- Takes the motor's drive in a servo gearbox: 3,470 rpm, 0.13 N m at stall, greased.
- Datum: thrust face of the bush that it runs on, on the wheel's axis, z up, mm.
- Motor pinion: 9 teeth, module 0.3, 20°, shift +0.4, teeth z -0.9 to 1.5, centres 8.4. Motor and wheel axes are machined in different set-ups, so the centres may come out up to 0.08 short.
- The wheel is fixed to a 13-tooth pinion, module 0.3, 20°, shift +0.4. Its lower 1.1 is turned to 4.2 across; its full teeth stop the wheel there.
- Room: deck at z -0.2, another wheel at z 1.35, a fixed tower at R7.35.
- Yearly need: 3,000.

Centres of 8.4 mm with module 0.3 give 56 teeth in all, so 47 here. Matching the pinion would take a shift of -0.4 module. I use -0.5 and thin the teeth by 0.04 mm, which gives about 0.07 mm of backlash and keeps the mesh free if the centres come out short. The tip diameter is then 14.4 mm, 0.15 mm clear of the tower.

The wheel is a plain 1.1 mm disc, flush with the pinion's shoulder. Its broached hole follows the stubbed teeth with 0.01 mm of press, so the joint can't slip. A countersink on the entry side starts the pinion.

Blanks of 16MnCr5 are turned, broached and hobbed. After case-hardening the faces are ground, as the lower one runs on the bush.

CAD program (build123d, mm):

```python
"""First wheel."""

from collections import namedtuple
from math import acos, cos, degrees, pi, radians, sin, tan
from build123d import *

LEAD_IN = 0.3
Gear = namedtuple("Gear", "module teeth shift angle backlash", defaults=(20, 0.01))
SHIFT = 0.4
ROOT_ROUND = 0.3
WHEEL_1_SHIFT, WHEEL_1_BACKLASH = 0.5, 0.04  # more room in the first mesh, as the motor is seated from the other side of the deck
WHEEL_1 = Gear(0.3, 47, -WHEEL_1_SHIFT, backlash=WHEEL_1_BACKLASH)
PINION_1 = Gear(0.3, 13, SHIFT)


def pitch_d(gear):
    return gear.module * gear.teeth


def tip_d(gear):
    return gear.module * (gear.teeth + 2 + 2 * gear.shift)


def root_d(gear):
    return gear.module * (gear.teeth - 2.5 + 2 * gear.shift)


def stub_d(pinion):
    """The pinion's teeth are turned down to this where they key into the wheel."""
    return pitch_d(pinion) + pinion.module


STUB_PRESS = 0.01
WHEEL_1_T = 1.1
DOWN = (Align.CENTER, Align.CENTER, Align.MAX)


def polar(radius, angle):
    return radius * cos(radians(angle)), radius * sin(radians(angle))


def half_tooth(gear, radius):
    """Half the angle that a tooth covers at this radius."""
    pressure = radians(gear.angle)
    base = pitch_d(gear) / 2 * cos(pressure)
    roll = acos(min(base / radius, 1))
    thickness = gear.module * (pi / 2 + 2 * gear.shift * tan(pressure)) - gear.backlash
    return degrees(thickness / pitch_d(gear) + tan(pressure) - pressure - tan(roll) + roll)


def teeth(gear, outside=None, inside=None):
    """The outline of a spur gear with round roots, its first tooth on +x; outside and inside replace its tip and root diameters."""
    root, tip, pitch = (inside or root_d(gear)) / 2, (outside or tip_d(gear)) / 2, 360 / gear.teeth
    foot = root + ROOT_ROUND * gear.module
    flank = [(r, half_tooth(gear, r)) for r in (foot + (tip - foot) * k / 5 for k in range(6))]
    with BuildSketch() as outline:
        with BuildLine():
            for middle in (k * pitch for k in range(gear.teeth)):
                for side in (-1, 1):
                    Spline(*[polar(r, middle + side * a) for r, a in flank])
                ThreePointArc(*[polar(tip, middle + side * flank[-1][1]) for side in (-1, 0, 1)])
                ThreePointArc(polar(foot, middle + flank[0][1]), polar(root, middle + pitch / 2), polar(foot, middle + pitch - flank[0][1]))
        make_face()
    return outline.sketch


def keyed_hole(pinion):
    """The broached hole of a wheel: the pinion's stubbed teeth, a little tight all round."""
    return teeth(pinion._replace(backlash=pinion.backlash + STUB_PRESS), stub_d(pinion) - STUB_PRESS, root_d(pinion) - STUB_PRESS)


def hole_lead_in(pinion):
    """The countersink of a wheel's keyed hole, below z = 0."""
    with BuildPart() as sink:
        Cone(root_d(pinion) / 2 - LEAD_IN, root_d(pinion) / 2 + LEAD_IN, 2 * LEAD_IN, align=DOWN)
    return sink.part


wheel = WHEEL_1
pinion = PINION_1
thickness = WHEEL_1_T

with BuildPart() as part:
    with BuildSketch():
        add(teeth(wheel))
        add(keyed_hole(pinion), mode=Mode.SUBTRACT)
    extrude(amount=thickness)
    with Locations((0, 0, thickness)):
        add(hole_lead_in(pinion), mode=Mode.SUBTRACT)

result = part.part
```
